This plate carries a small classroom robot that children plug together by hand. The datum is the caster's axis on the plate's top face; y runs rearward.
- Ball caster: cup 24 mm through the plate at the datum, M3 screws at x ±19.
- Tabs 3 mm thick, long side along y (rack 9.05 mm, controller and motor clamps 9.2 mm over their teeth): controller at x ±24, y 24 and 60; rack at x ±36, y 60 and 96; motor clamps at x ±36, y 84.
- Cross-shaped pins, arms 8.7 x 2.7 mm, at x ±36, y 24.
- Clamp hooks, 17 mm wide at y 84, catch at x ±61, 3.1 mm below the top face.
- Battery jaws, x 20 to 31 on both sides, close on a rear edge at y 104.

Tyres start at x ±63.5 and, at the plate's level, the fork swings ahead of y -12. The total load is 8 N, between the caster and an axle at y 99. Dry rooms; 300 a year.

The hooks catch 3.1 mm below the top, so a 3 mm sheet fits with 0.1 mm of play. MDF is sold in that thickness, and the laser makes all the holes in one flat cut. A batch can be 0.2 mm off, though, and a 3.2 mm sheet doesn't go under these hooks. So each batch is measured, SHEET is set to it, and the tabs, pins, hooks and jaws are made to the same thickness, the hooks again with 0.1 mm of play.

Every tab place gets the same cross hole with 9 mm arms. It takes tabs either way round as well as the pins, and a child has one hole shape to learn. The tabs hold by being 0.05 to 0.2 mm longer than the arms, so the laser's kerf is set on a test piece first. The cross holes lie on a 12 mm grid, with a spare pair at y 0.

The plate is 123 mm wide, 2 mm inside each tyre. Notches 0.5 mm deep and 17.4 mm long put the edge at x ±61 and keep the clamps from sliding. Behind the last holes 3.5 mm of material remains. The caster's 25 mm opening runs out through the nose, which tapers to 84 mm.

Bending is mild: 8 N x 99 / 4 = 198 N mm. Across the four holes at y 60, 87 mm of width is left, so the stress is 198 / 130 = 1.5 MPa.

The part in CadQuery (millimetres):

```python
"""Base plate. z = 0 is its underside; the brief's datum, on the top face, is at z = SHEET."""

import cadquery as cq

LEFT, RIGHT = 1, -1
SIDES = (LEFT, RIGHT)
SHEET = 3                 # set to the batch of MDF before cutting
GRID = 12
CROSS = 9                 # length of each arm of a cross hole
BASE_HALF, NOSE_HALF, CLAMP_NOTCH = 61.5, 42, 0.5
BASE_FRONT, BASE_WAIST, BASE_CORNER = -6, 42, 6
BASE_REAR = 104                            # leaves more than a sheet's thickness behind the rack's rear feet
OUTER_ROW, INNER_ROW = 3 * GRID, 2 * GRID
PIN_Y, CLAMP_Y = 2 * GRID, 7 * GRID
RACK_FEET = (5 * GRID, 8 * GRID)
CASE_FEET = (2 * GRID, 5 * GRID)
CASTER_CUP = 24
CASTER_HOLES = 38
CLAMP_L = 17


def mirrored(*corners):
    """The corners of a half outline, and those of its other half."""
    return [*corners, *((-x, *rest) for x, *rest in reversed(corners) if x)]


notch, notch_x = CLAMP_L / 2 + 0.2, BASE_HALF - CLAMP_NOTCH
cup = CASTER_CUP / 2 + 0.5
corners = mirrored(
    (cup, BASE_FRONT, 1), (NOSE_HALF, BASE_FRONT, 1.5), (BASE_HALF, BASE_WAIST, 6),
    (BASE_HALF, CLAMP_Y - notch), (notch_x, CLAMP_Y - notch), (notch_x, CLAMP_Y + notch), (BASE_HALF, CLAMP_Y + notch),
    (BASE_HALF, BASE_REAR - BASE_CORNER, 2), (BASE_HALF - BASE_CORNER, BASE_REAR, 2))

part = (
    cq.Workplane("XY")
    .moveTo(-cup, 0)
    .threePointArc((0, cup), (cup, 0))
    .polyline([c[:2] for c in corners], includeCurrent=True)
    .close()
    .extrude(SHEET)
)
for x, y, *radius in corners:
    if radius:
        part = part.edges(cq.selectors.NearestToPointSelector((x, y, SHEET / 2))).fillet(radius[0])

cross_holes = [(side * OUTER_ROW, y) for side in SIDES for y in (0, PIN_Y, CLAMP_Y, *RACK_FEET)]
cross_holes += [(side * INNER_ROW, y) for side in SIDES for y in CASE_FEET]

result = (
    cq.Workplane("XY")
    .add(part.val())
    .rarray(CASTER_HOLES, 1, 2, 1).circle(3.2 / 2).cutBlind(SHEET)
    .pushPoints(cross_holes).rect(CROSS, SHEET).cutBlind(SHEET)
    .pushPoints(cross_holes).rect(SHEET, CROSS).cutBlind(SHEET)
)
```
